We need a connector that joins two beams face to face on a child's tracked robot. Take the joint plane as datum; both sides are alike. Each beam's face lies 0.1 mm from it. A counterbore 6.2 mm across runs to 0.9 mm, then a 4.9 mm hole to 7.1 mm, then a second 6.2 mm counterbore to the far face at 7.9 mm. Some connectors enter a housing instead, where the hole ends at 7.05 mm with free room behind. Nothing may stand out of the far face, because other pieces lie against it.

The joint must hold the robot's whole weight, 3.5 N, in any direction without rattling. A child pushes the connector in and pulls it out by hand, with no more than 40 N, again and again. Indoor use; 700,000 a year.

The piece has to snap in, hold and still pull out, so it needs arms that spring. Acetal stands repeated bending and slides well, and injection moulding suits 700,000 a year.

A collar 5.9 mm across and 1.5 mm thick sits in the two facing counterbores and centres the pin on the joint. Each half ends 7.9 mm out, flush with the far face. Its barb begins at 7.15 mm, just past the hole, and is 5.52 mm across. To pass the 4.9 mm hole each arm bends in by 0.31 mm; a 1.4 mm slit and a 3.1 mm bore give the room, at about 2 % strain. The barb's inner side is a ramp, so a firm pull brings the pin out. Toward the slit, where the arms cannot give, the barb fades away.

The shank is 4.82 mm and clears the hole. Two ribs, 1.2 mm wide and 4.98 mm across, take up the play. I estimate 24 N in and 36 N out, to be tested.

The model, in CadQuery:

```python
"""Pin."""

import cadquery as cq

U = 8  # hole pitch
GAP = 0.1  # each face stands this far inside the grid
TIGHT = 0.08  # the pin is this much wider than its hole, across the ribs
HOLE = 4.9
PIN_D = HOLE + TIGHT
SHANK_D, SHANK_RIB = 4.82, 1.2  # the shank clears its hole, but for two ribs this wide
PIN_BORE = 3.1
COLLAR_D, COLLAR_H = 5.9, 0.75
BARB_D, BARB_AT, BARB_RAMP = 5.52, 7.15, 0.25  # the ramp lets the pin pull out again
SLIT_W, SLIT_AT = 1.4, 1.6  # the arms bend by 2 % to pass the hole


def shank_relief(x0, x1):
    """What is taken off the pin's shank along x, so that it is tight on two ribs only."""
    ribs = cq.Workplane("YZ", origin=(x0, 0, 0)).rect(U, SHANK_RIB).extrude(x1 - x0)
    return (
        cq.Workplane("YZ", origin=(x0, 0, 0))
        .circle(COLLAR_D / 2 - GAP)
        .circle(SHANK_D / 2)
        .extrude(x1 - x0)
        .cut(ribs)
    )


def pin_end():
    """Half a friction pin along +x: collar, shank, and two barbed arms either side of a slit."""
    r, end = PIN_D / 2, U - GAP
    half = (
        cq.Workplane("XY")
        .polyline([
            (0, 0),
            (0, COLLAR_D / 2),
            (COLLAR_H, COLLAR_D / 2),
            (COLLAR_H, r),
            (BARB_AT, r),
            (BARB_AT + BARB_RAMP, BARB_D / 2),
            (BARB_AT + BARB_RAMP + 0.05, BARB_D / 2),
            (end, r - 0.15),
            (end, 0),
        ])
        .close()
        .revolve(360, (0, 0, 0), (1, 0, 0))
    )
    # the barbs fade out toward the slit, where the arms cannot give
    barb_relief = (
        cq.Workplane("YZ", origin=(BARB_AT, 0, 0))
        .circle(COLLAR_D / 2)
        .slot2D(BARB_D + 0.02, SHANK_D)
        .extrude(U - BARB_AT)
    )
    bore = cq.Workplane("YZ").circle(PIN_BORE / 2).extrude(U)
    slit = (
        cq.Workplane("XY")
        .center(SLIT_AT + U / 2, 0)
        .slot2D(U, SLIT_W)
        .extrude(U / 2, both=True)
    )
    return half.cut(shank_relief(COLLAR_H, BARB_AT)).cut(barb_relief).cut(bore).cut(slit)


result = pin_end().mirror("YZ", union=True)
```
